Behind a robot's joint motor, this piece covers a 71 mm brake and two encoder rings, which end 24 mm above the 95 mm end plate (the datum), and screws to that plate with four M2.5 on a 90 mm circle, over an 80 mm spigot. It carries a 1.5 mm thick reader 1 mm above the rings on two M2 screws 58 mm apart, a 25 x 32 x 4 mm bearing for a tube that turns at 30 rpm, and, on three 6 mm pillars at 31 mm radius, a drive board whose underside lies at 37.5 mm and whose power transistors, all beyond x = -9 and y = -5, need cooling through a soft 3 mm pad. Leads with their plugs on rise at 270° (37.5 mm radius) and at 90° (23 and 37.5 mm), the whole must pass a 95.2 mm bore, and 4,500 are needed a year.

It is a cap, a bearing seat and a heat sink at once, so I turn it from 6061, which conducts well, and then mill and drill it.

The cup has an 80 mm bore and a 2.3 mm wall on a 95 x 3 mm flange. Its ceiling lies at 26.5 mm, which gives the reader its 1 mm gap. The top is 5 mm thick, enough thread for the M3 pillars. The bearing's pocket is 4.3 mm deep, so the bearing can float 0.3 mm as the housings warm up.

From the top to the board there are 6 mm, too much for a 3 mm pad. I leave a land standing 3.5 mm high in the transistors' quadrant only. That leaves 2.5 mm, and the pad is squeezed.

The leads come with plugs on, so holes won't do. Two slots, 11 mm wide and open at the rim, let them be laid in from the side. Both end short of the bearing's pocket, the nearer one by 5 mm.

The model, in build123d:

```python
"""Large brake cover. z = 0 is the mouth of the joint's barrel; the end plate's face, the brief's datum, lies at z = 75."""

import math
from collections import namedtuple
from build123d import *

SHOULDER_HEIGHT = 147  # mounting face to J2
UPPER_ARM = 427  # J2 to J3
FOREARM = 357  # J3 to J4
WRIST_OFFSET = 141  # J1 to J5, along J4
BASE_TURN = 2  # degrees between the base and the plane of the arm
FOREARM_DROP = 24.2  # degrees below level
LEAD_IN = 0.5
EDGE = 0.3
PITCH = {2: 0.4, 2.5: 0.45, 3: 0.5, 4: 0.7, 5: 0.8, 6: 1.0, 8: 1.25}
CLEARANCE = {2: 2.4, 2.5: 2.9, 3: 3.4, 4: 4.5, 6: 6.6, 8: 9}
DRILL_POINT = 0.3  # length of a 118 degree point, in diameters
SEAM_GAP = 0.5
BAND_T = 1.5
Neck = namedtuple("Neck", "d bore length band screw screw_length count screw_z")
LARGE_NECK = Neck(118, 102, 9, 8, 4, 10, 16, 4.5)
SMALL_NECK = Neck(82, 67, 9, 8, 3, 8, 8, 4.5)
SHAFT_SEAL_W = 4
TUBE_STOP = 1  # lip of the output flange in front of the cable tube
BRIM_T = 5
ORING_GROOVE_W = 1.4
RING_T = 2.5  # encoder rings
TUBE_FLOAT = 0.3  # of the tube bearing, as the housings warm
READER_T = 1.5
READER_ANGLE, READER_SCREW = 150, 2
COVER_TOP_T = 5
BOARD_T = 1.6
PILLAR_SCREW = 3
PILLAR_ANGLE = 60
MOTOR_LEAD_PITCH = 3.5
LEAD_SLOT_W = 11
HEAT_LAND_CORNER = (-9, -5)


class Large:
    """J1 to J3. z runs from the barrel's mouth toward the cap, x along the branch."""

    name, neck = "Large", LARGE_NECK
    rows = [(0, 59, 2), (27, 60.4, 2), (55, 61, 2), (85, 60.2, 2.02), (115, 57.6, 2.12), (138.3, 53.4, 2.28)]  # z, half width, fullness
    axis_z, branch = 66.5, 77  # mouth to the branch's axis; barrel's axis to the end of the branch
    blend = (6, 5.5)  # run-out of the branch toward the mouth and toward the cap
    slant_z, slant = 108.5, 25  # the cap's seam
    crown_z = 141.2
    dish_half, dish_top, dish_depth, dish_slope = 38, 142.5, 5, 8
    wall, cap_wall = 5, 2.5
    # Output flange and cable tube
    land_d, seam_seal_d, flange_back, flange_dish_d = 105, 113, 7, 60
    tube_d, tube_bore, tube_seal_d = 17, 14, 23
    # High-torque hat-type strain wave reducer size 25 on its crossed roller bearing
    reducer_d, reducer_pcd, reducer_screw, reducer_screw_length, reducer_count = 110, 102, 4, 40, 12
    spline_d, spline_pcd, spline_z, spline_back, spline_screw_length, spline_count = 88, 77, 4, 15, 30, 16
    race_z, brim_z, brim_bore, roller, flex_d, dowel = 13, 29, 92, 3.5, 62.6, (3, 8)
    wave_z, wave_pcd, wave_screw, wave_screw_length, holding_screw = 6, 27.5, 2.5, 10, (2.5, 25)
    # Motor housing, frameless motor 85 x 23 and its shaft
    seat_z, ledge_z, motor_d, nose_d, motor_back = 39, 55, 95, 54, 72
    stator_d, stator_bore, stack_z, stack, overhang, winding_d, rotor_bore = 85, 63, 40.5, 23, 5.5, 80.6, 51
    shaft_z, shaft_bore, shaft_nose_d, shaft_seal_d, shaft_square, ring_seat_d = 11, 18, 32, 42, 21.5, 21
    front_bearing, front_z = (35, 47, 7), 27
    rear_bearing, rear_z = (25, 37, 7), 67.5
    tube_bearing, tube_set_screw = (25, 32, 4), (3, 4)
    # End plate, brake, encoders and their cover
    plate_t, plate_back, cover_d, cover_bore, cover_pcd, cover_screw, cover_screw_length = 3, 76.5, 84.6, 80, 90, 2.5, 10
    brake_d, brake_length, brake_pcd, brake_screw, brake_screw_length = 71, 15, 63, 3, 16
    motor_ring_d, output_ring_d, reader_d, reader_pcd = 48, 36, 52, 58
    heat_land = 3.5  # raised on the cover, under the six MOSFETs
    # Drive board, pillars, plugs and leads
    board_d, board_flat, pillar_r, low_pillar, high_pillar, peg_r = 98, 38, 31, 6, 17, 27
    lead_angle, lead_r, encoder_lead_r, motor_lead_d, power_wire_d, drop_x, lane = 270, 37.5, 23, 2.3, 2.6, 50, 5
    power_at, bus_at, motor_plug_r, brake_at, encoder_at = (148, 46), (195, 21), 16, (75, 41), (37, 30)  # angle and radius
    branch_power_at, branch_bus_at = (17, 2.5), (24, -10)  # x and y
    # N m, of the reducer: rated at 2000 rpm, and at start and stop. It bears 140 as a lasting load and 369 in an emergency stop.
    # At 75% efficiency the motor gives 180 through it for good, and 204 at the drive's limit of 21 A.
    rated, peak = 87, 204


class Small:
    """J4 to J6, laid out as the large joint."""

    name, neck = "Small", SMALL_NECK
    rows = [(0, 41, 2), (24, 42.2, 2), (48, 42.7, 2), (78, 42.3, 2.01), (106, 41.3, 2.07), (130.5, 39.9, 2.17)]
    axis_z, branch = 58.5, 57
    blend = (10, 9)
    slant_z, slant = 91, 32
    crown_z = 132.3
    dish_half, dish_top, dish_depth, dish_slope = 29, 135, 4, 6
    wall, cap_wall = 4.2, 2.2
    # Output flange and cable tube
    land_d, seam_seal_d, flange_back, flange_dish_d = 70, 78, 6, 32
    tube_d, tube_bore, tube_seal_d = 12, 10, 16
    # High-torque hat-type strain wave reducer size 14 on its crossed roller bearing
    reducer_d, reducer_pcd, reducer_screw, reducer_screw_length, reducer_count = 70, 64, 3, 30, 8
    spline_d, spline_pcd, spline_z, spline_back, spline_screw_length, spline_count = 50, 44, 3.5, 11.5, 25, 8
    race_z, brim_z, brim_bore, roller, flex_d, dowel = 10, 21, 57, 2.5, 36.2, (2, 6)
    wave_z, wave_pcd, wave_screw, wave_screw_length, holding_screw = 5, 20, 2, 8, (2, 16)
    # Motor housing, frameless motor 50 x 14 and its shaft
    seat_z, ledge_z, motor_d, nose_d, motor_back = 30, 41, 58, 33, 56
    stator_d, stator_bore, stack_z, stack, overhang, winding_d, rotor_bore = 50, 35, 34, 14, 4, 45.4, 26
    shaft_z, shaft_bore, shaft_nose_d, shaft_seal_d, shaft_square, ring_seat_d = 8.5, 13, 24, 30, 15.5, 15
    front_bearing, front_z = (25, 32, 4), 24
    rear_bearing, rear_z = (17, 26, 5), 53.5
    tube_bearing, tube_set_screw = (17, 23, 4), (3, 3)
    # End plate, brake, encoders and their cover
    plate_t, plate_back, cover_d, cover_bore, cover_pcd, cover_screw, cover_screw_length = 3, 62, 49.6, 46, 54, 2, 10
    brake_d, brake_length, brake_pcd, brake_screw, brake_screw_length = 39, 12, 34, 2, 14
    motor_ring_d, output_ring_d, reader_d, reader_pcd = 34, 27, 35, 39.5
    heat_land = 0  # its bridge loses 0.2 W at the lasting load
    # Drive board, pillars, plugs and leads
    board_d, board_flat, pillar_r, low_pillar, high_pillar, peg_r = 69, 27, 19.5, 8, 25, 21
    lead_angle, lead_r, encoder_lead_r, motor_lead_d, power_wire_d, drop_x, lane = 90, 21.1, 15.5, 1.4, 1.8, 33, 3.5
    power_at, bus_at, motor_plug_r, brake_at, encoder_at = (148, 28), (210, 23), 30.2, (243, 29.5), (272, 29)
    branch_power_at, branch_bus_at = (15, 6), (15, -6)
    # N m, as above. It bears 14 as a lasting load and 70 in an emergency stop.
    # At 64% efficiency the motor gives 27 through it for good, and 36 at 5.4 A, under the drive's limit of 6 A.
    rated, peak = 10, 36


for j in (Large, Small):  # heights that follow from the stack
    j.flange_z = -SEAM_GAP - j.neck.length
    j.tube_z = j.flange_z + 5
    j.flange_floor = j.wave_z - j.wave_screw - 1
    j.brim_back = j.brim_z + BRIM_T
    j.oring_z = j.brim_back - 1 - ORING_GROOVE_W / 2
    j.shaft_seal_z = j.front_z - 1 - SHAFT_SEAL_W
    j.ledge_bore = j.motor_d + 0.2
    j.plate_hub_z = j.rear_z - LEAD_IN
    j.cover_z = j.motor_back + j.plate_t
    j.cover_seat = j.cover_z + 3
    j.brake_back = j.plate_back + j.brake_length
    j.brake_seat = j.plate_back + j.brake_screw_length - 2 * j.brake_screw
    j.holding_seat = j.seat_z - 0.5 - j.holding_screw[1]
    j.square_z = j.plate_back + 0.5
    j.ring_seat_z = j.brake_back + 0.7
    j.shaft_back = j.brake_back + 4.5
    j.ring_z = j.shaft_back + 0.5
    j.ceiling = j.ring_z + RING_T + 1 + READER_T
    j.cover_top = j.ceiling + COVER_TOP_T
    j.tube_bearing_z = j.ceiling + TUBE_FLOAT
    j.tube_back = j.cover_top + 4.5
    j.board_z = j.cover_top + j.low_pillar
    j.board_top = j.board_z + BOARD_T
    j.cap_seat = j.board_top + j.high_pillar
    j.well_z = j.cap_seat + j.cap_wall
PLATE_T = 10
PLATE_SCREW_L = 12
PLATE_SCREW_SEAT = 3.8
BENCH_Z = PLATE_SCREW_L - PLATE_SCREW_SEAT  # the plate's screws go this far into the bench
BASE_H = SHOULDER_HEIGHT - Large.axis_z - SEAM_GAP
WRIST_STEP = Small.branch + SEAM_GAP + Small.axis_z  # 116 from one wrist barrel to the next
Plug = namedtuple("Plug", "socket plug mated poles pitch hole pegs lying", defaults=[None, (), False])
POWER_PLUG = Plug((11.3, 5.2), (10.2, 5), 22.5, 2, 5, 1.9, [(10, 5.5, 1), (10, -5.5, 1)], True)  # XT30PW
WRIST_PLUG = Plug((9.7, 5.8), (6.9, 5.3), 17.6, 2, 3, 1.02, [(1.96, 4.5, 1.27), (1.96, -4.5, 1.27)])  # Micro-Fit 3.0; its plug passes the wrist's tubes
Large.power_plug, Small.power_plug = POWER_PLUG, WRIST_PLUG
Large.motor_plug = Plug((13.4, 5.2), (13, 5), 22.5, 3, MOTOR_LEAD_PITCH, 1.9, [(10, 6.5, 1), (10, -6.5, 1)], True)  # MR30PW
Small.motor_plug = Large.motor_plug._replace(mated=17, hole=1.8, pegs=(), lying=False)  # MR30PB
Holes = namedtuple("Holes", "places d depth kind pitch", defaults=[None])  # each place's z points out of the face; kind: drill, flat, tap, ream, or pin (reamed to its floor)


def broken(corners):
    """Radius and height of each corner (diameter, z) or (diameter, z, chamfer) of a turned section."""
    spots = [Vector(c[0] / 2, c[1]) for c in corners]
    points = []
    for k, (corner, spot) in enumerate(zip(corners, spots)):
        beside = (spots[k - 1], spots[(k + 1) % len(spots)])
        points += [spot + (other - spot).normalized() * corner[2] for other in beside] if len(corner) > 2 else [spot]
    return [(round(p.X, 4), round(p.Y, 4)) for p in points]


def section(corners):
    """Half section of a round piece, for a revolve about z."""
    with BuildSketch(Plane.XZ) as sketch:
        with BuildLine():
            Polyline(*broken(corners), close=True)
        make_face()
    return sketch.sketch


def turned(corners):
    """A round solid about z, to be placed and then added or cut."""
    return Solid.revolve(section(corners).face(), 360, Axis.Z)


def circle_of(pcd, count, z, start=0.0, down=False):
    """Places on a bolt circle, on a face that looks up or down."""
    return [Rot(0, 0, start + k * 360 / count) * Pos(pcd / 2, 0, z) * Rot(180 * down, 0, 0) for k in range(count)]


def around(d, count, z, start=0.0):
    """Places round a rim, looking outward."""
    return [Rot(0, 0, start + k * 360 / count) * Pos(d / 2, 0, z) * Rot(0, 90, 0) for k in range(count)]


def pilot(holes):
    """Diameter and full depth of the drill that makes a hole, or that goes before its tap or reamer."""
    if holes.kind == "tap":
        pitch = holes.pitch or PITCH[holes.d]
        return round(holes.d - pitch, 2), holes.depth + 2.5 * pitch
    if holes.kind in ("ream", "pin"):
        return round(holes.d - 0.1, 1), holes.depth + 0.8 * (holes.kind == "ream")
    return holes.d, holes.depth


def drill(hole_list):
    """Cuts the holes into the piece that is being built."""
    for holes in hole_list:
        d, depth = pilot(holes)
        corners = [(0, 0), (holes.d, 0), (holes.d, -holes.depth)]
        corners += [(d, -holes.depth), (d, -depth)] if depth > holes.depth else []
        corners += [(0, -depth - (holes.kind != "flat") * DRILL_POINT * d)]
        cutter = turned(corners)
        add([place * cutter for place in holes.places], mode=Mode.SUBTRACT)


def branch_end(axis_z, reach):
    """The end of a branch, with z pointing out of it."""
    return Plane((reach, 0, axis_z), x_dir=(0, 0, -1), z_dir=(1, 0, 0)).location


def neck_seat_d(neck):
    """Across the seats of the radial screws, whose heads lie just under the band."""
    return neck.d - 2 * (BAND_T + neck.screw + 0.2)


def neck_screws(neck):
    return around(neck_seat_d(neck), neck.count, -neck.screw_z, 180 / neck.count)


def pillar_places(j, z):
    return circle_of(2 * j.pillar_r, 3, z, PILLAR_ANGLE)


BASE_NECK_AT = Pos(0, 0, BASE_H)
HUB_NECK_AT = Rot(180, 0, 0)


def spline_screws(j, z, down=True):
    return circle_of(j.spline_pcd, j.spline_count, z, down=down)


def cover_screws(j, z, down=False):
    return circle_of(j.cover_pcd, 4, z, 45, down)


def holding_screws(j, z):
    """Two screws that keep the reducer on the motor housing, with their holes in line, until the module is in its barrel."""
    return circle_of(j.reducer_pcd, 2, z, 90 + 180 / j.reducer_count, down=True)


def wave_screws(j, z):
    return circle_of(j.wave_pcd, 4, z, down=True)


def lead_slots(j):
    """Angle and radius of the round ends of the two slots: for the motor's leads, and for those of brake and encoder."""
    return [(j.lead_angle, j.lead_r + 2), (j.lead_angle + 180, j.encoder_lead_r + 3.5)]


def slot_outlines(j, slots):
    """The slots are open at the rim, so that leads are laid in with their plugs on."""
    with BuildSketch() as sketch:
        for angle, r in slots:
            with PolarLocations(r + j.motor_d / 2, 1, angle):
                SlotCenterToCenter(j.motor_d, LEAD_SLOT_W)
    return sketch.sketch


def brake_cover_section(j):
    outer, lip, top = j.tube_bearing[1], j.tube_bearing_z + j.tube_bearing[2], j.cover_top + j.heat_land
    return [
        (j.cover_bore, j.cover_z, EDGE), (j.motor_d, j.cover_z, EDGE), (j.motor_d, j.cover_seat), (j.cover_d, j.cover_seat),
        (j.cover_d, top, LEAD_IN), (outer - 2, top), (outer - 2, lip), (outer, lip), (outer, j.ceiling, EDGE), (j.cover_bore, j.ceiling),
    ]


def brake_cover_holes(j):
    return [
        Holes(cover_screws(j, j.cover_z, down=True), CLEARANCE[j.cover_screw], j.cover_seat - j.cover_z + 0.5, "drill"),
        Holes(pillar_places(j, j.cover_top), PILLAR_SCREW, COVER_TOP_T + 1.2, "tap"),
        Holes(circle_of(j.reader_pcd, 2, j.cover_top, READER_ANGLE), READER_SCREW, COVER_TOP_T + 1, "tap"),
    ]


def frame(origin, x, z):
    return Plane(origin, x_dir=x, z_dir=z).location


ALONG_FOREARM = Vector(math.cos(math.radians(FOREARM_DROP)), 0, -math.sin(math.radians(FOREARM_DROP)))
SHOULDER = Vector(0, 0, BENCH_Z + PLATE_T + SHOULDER_HEIGHT)
ELBOW = SHOULDER + (0, 0, UPPER_ARM)
WRIST = ELBOW + ALONG_FOREARM * FOREARM + (0, -WRIST_OFFSET, 0)
PLATE = Pos(0, 0, BENCH_Z) * Rot(0, 0, BASE_TURN)
BASE = PLATE * Pos(0, 0, PLATE_T)
J1 = frame(SHOULDER - (0, 0, Large.axis_z), (0, -1, 0), (0, 0, 1))
J2 = frame(SHOULDER - (0, Large.branch + SEAM_GAP, 0), (0, 0, 1), (0, -1, 0))
J3 = frame(ELBOW - (0, Large.branch + SEAM_GAP, 0), (0, 0, -1), (0, -1, 0))
HUB = frame(ELBOW - (0, Large.branch, 0), ALONG_FOREARM, (0, 1, 0))
J4 = frame(WRIST + (0, Small.branch + SEAM_GAP, 0), -ALONG_FOREARM, (0, 1, 0))
J5 = frame(WRIST + (Small.axis_z, 0, 0), (0, 1, 0), (-1, 0, 0))
J6 = frame(WRIST + (WRIST_STEP, 0, -Small.axis_z), (-1, 0, 0), (0, 0, 1))
RING = frame(J6.position - (0, 0, SEAM_GAP), (1, 0, 0), (0, 0, -1))
LARGE_BRANCH, SMALL_BRANCH = branch_end(Large.axis_z, Large.branch), branch_end(Small.axis_z, Small.branch)
FLIP = Rot(180, 0, 0)
Large.barrels, Large.necks = [J1, J2, J3], [BASE * BASE_NECK_AT, J1 * LARGE_BRANCH, HUB * HUB_NECK_AT]
Small.barrels, Small.necks = [J4, J5, J6], [J5 * SMALL_BRANCH, J6 * SMALL_BRANCH, RING * FLIP]
Screws = namedtuple("Screws", "d length frames places")


def facing_in(angle, r, z):
    return Rot(0, 0, angle) * Pos(r, 0, z) * Rot(0, 0, 180)


def twist_between(at, neighbour):
    """How far the wires turn in a joint's tube, to reach the next board side by side."""
    across = Plane(at.inverse() * neighbour).y_dir
    return math.degrees(math.atan2(-across.X, across.Y))


Large.twists, Small.twists = [0, twist_between(J2, J1), twist_between(J3, J4)], [twist_between(J4, J5), twist_between(J5, J6), 0]
for j in (Large, Small):
    j.outputs = [neck * Pos(0, 0, SEAM_GAP) for neck in j.necks]
    j.bungs = [at * Pos(0, 0, j.tube_z - TUBE_STOP) * Rot(0, 0, twist) for at, twist in zip(j.barrels, j.twists)]
    j.plugs = {  # of each pair, the first serves the cable tube and the second the branch
        "power plug": [facing_in(*j.power_at, j.board_top), Pos(*j.branch_power_at, j.board_top)],
        "bus plug": [facing_in(*j.bus_at, j.board_top), Pos(*j.branch_bus_at, j.board_top)],
        "motor plug": circle_of(2 * j.motor_plug_r, 1, j.board_top, j.lead_angle),
        "brake plug": [facing_in(*j.brake_at, j.board_top)],
        "encoder plug": [facing_in(*j.encoder_at, j.board_top)],
    }
    j.screws = {
        "brake screw": Screws(j.brake_screw, j.brake_screw_length, j.barrels, circle_of(j.brake_pcd, 3, j.brake_seat)),
        "reader screw": Screws(READER_SCREW, 6, j.barrels, circle_of(j.reader_pcd, 2, j.ceiling - READER_T, READER_ANGLE, down=True)),
        "cover screw": Screws(j.cover_screw, j.cover_screw_length, j.barrels, cover_screws(j, j.cover_seat)),
        "cam screw": Screws(j.wave_screw, j.wave_screw_length, j.barrels, wave_screws(j, j.wave_z)),
        "holding screw": Screws(*j.holding_screw, j.barrels, holding_screws(j, j.holding_seat)),
        "reducer screw": Screws(j.reducer_screw, j.reducer_screw_length, j.barrels, circle_of(j.reducer_pcd, j.reducer_count, j.race_z, down=True)),
        "flange screw": Screws(j.reducer_screw, j.spline_screw_length, j.outputs, spline_screws(j, j.flange_z + j.reducer_screw + 0.2)),
        "neck screw": Screws(j.neck.screw, j.neck.screw_length, j.necks, neck_screws(j.neck)),
    }
j = Large

with BuildPart() as cover:
    revolve(section(brake_cover_section(j)), Axis.Z)
    if j.heat_land:
        with BuildSketch(Plane.XY.offset(j.cover_top)):
            Circle(j.motor_d / 2)
            with Locations(HEAT_LAND_CORNER):
                Rectangle(j.motor_d, j.motor_d, align=Align.MAX, mode=Mode.SUBTRACT)
        extrude(amount=j.heat_land, mode=Mode.SUBTRACT)
    extrude(slot_outlines(j, lead_slots(j)), j.board_z, mode=Mode.SUBTRACT)
    drill(brake_cover_holes(j))

result = cover.part
```
